Design the cover that closes a lifting column on the side where the patient is. The same panel must fit the left and the right column, 60 a year in all. Measure y from the column's front edge and heights from the floor.

- Column: 265 mm deep, from 139.8 to 1,050 mm high.
- Posts behind it have M4 threads at y = 10.5 and 254.5, at heights 170, 450, 730 and 1,010.
- Two carriage arms, 12.7 mm thick, pass through at y = 52.4 and 212.7. Over their travel they sweep heights 500 to 992.
- An arm must not trap a finger at the end of its opening: leave 25 mm.
- Brush seals will be stuck behind the openings.
- Two M16 connectors at y = 200, heights 400 and 440; one column uses only one of them.
- A lamp lead passes at y = 36, height 250, in a grommet for an 8 mm hole.

A cover with no structural load can be thin sheet: 1.9 mm 5052, laser-cut and anodised, held by eight M4 screws. It has no bends, countersinks or threads, so either face can show and the same panel fits both columns. Both connector holes are in every panel, and the unused one takes a blanking plug.

The two slots are 15.7 mm wide, which leaves 1.5 mm on each side of an arm. They run from 475 to 1,017 mm, so 25 mm remains beyond the arm at both ends of its travel. The sheet behind each slot stays flat for the brush seal.

The connector holes are 16.2 mm. The upper one ends 27 mm below the slot, which leaves room for its nut. The corners have a 3 mm radius because people reach past them.

The model, in OpenSCAD:

```openscad
// Inner panel, drawn flat: x runs from the column's front edge (the brief's y), y is the height from the floor, and z is the thickness.

$fn = 96;

T2 = 1.9;
T5 = 4.76;
T13 = 12.7;
CLEAR_4 = 4.5;
PROFILE_H = 90;
BASE_Z = 45;
BASE_TOP = BASE_Z + PROFILE_H;
DECK_TOP = BASE_TOP + T5;
COLUMN_D = 265;
COLUMN_TOP = 1050;
POST_T = 15;
POST_INSET = 3;
POST_Y = [POST_INSET + POST_T / 2, COLUMN_D - POST_INSET - POST_T / 2];
PANEL_SCREW_Z = [170, 450, 730, 1010];
LIGHT_HOLE = [36, 250];
GROMMET_D = 8;
OUTLETS = [[200, 400], [200, 440]];  // M16 connectors; one column uses only the lower one
GUIDE_H = 28;
CHEEK_Y = [POST_INSET + POST_T + GUIDE_H, COLUMN_D - POST_INSET - POST_T - GUIDE_H - T13];
CHEEK_Z = [760, 932];
LIFT_RANGE = [-260, 60];  // the arms' travel down and up from CHEEK_Z
FINGER_GAP = 25;  // the room for a finger
SLOT_Z = [CHEEK_Z[0] + LIFT_RANGE[0] - FINGER_GAP, CHEEK_Z[1] + LIFT_RANGE[1] + FINGER_GAP];

// A rectangle with rounded corners.
module rounded_rectangle(size, radius, center = false) {
    offset(r = radius)
        offset(delta = -radius)
            square(size, center = center);
}

module panel() {
    linear_extrude(height = T2)
        difference() {
            translate([0, DECK_TOP])
                rounded_rectangle([COLUMN_D, COLUMN_TOP - DECK_TOP], 3);
            for (y = CHEEK_Y)
                translate([y + T13 / 2, (SLOT_Z[0] + SLOT_Z[1]) / 2])
                    rounded_rectangle([T13 + 3, SLOT_Z[1] - SLOT_Z[0]], 2, center = true);
            for (p = OUTLETS)
                translate(p)
                    circle(r = 8.1);
            translate(LIGHT_HOLE)
                circle(d = GROMMET_D);
            for (y = POST_Y, z = PANEL_SCREW_Z)
                translate([y, z])
                    circle(d = CLEAR_4);
        }
}

panel();
```
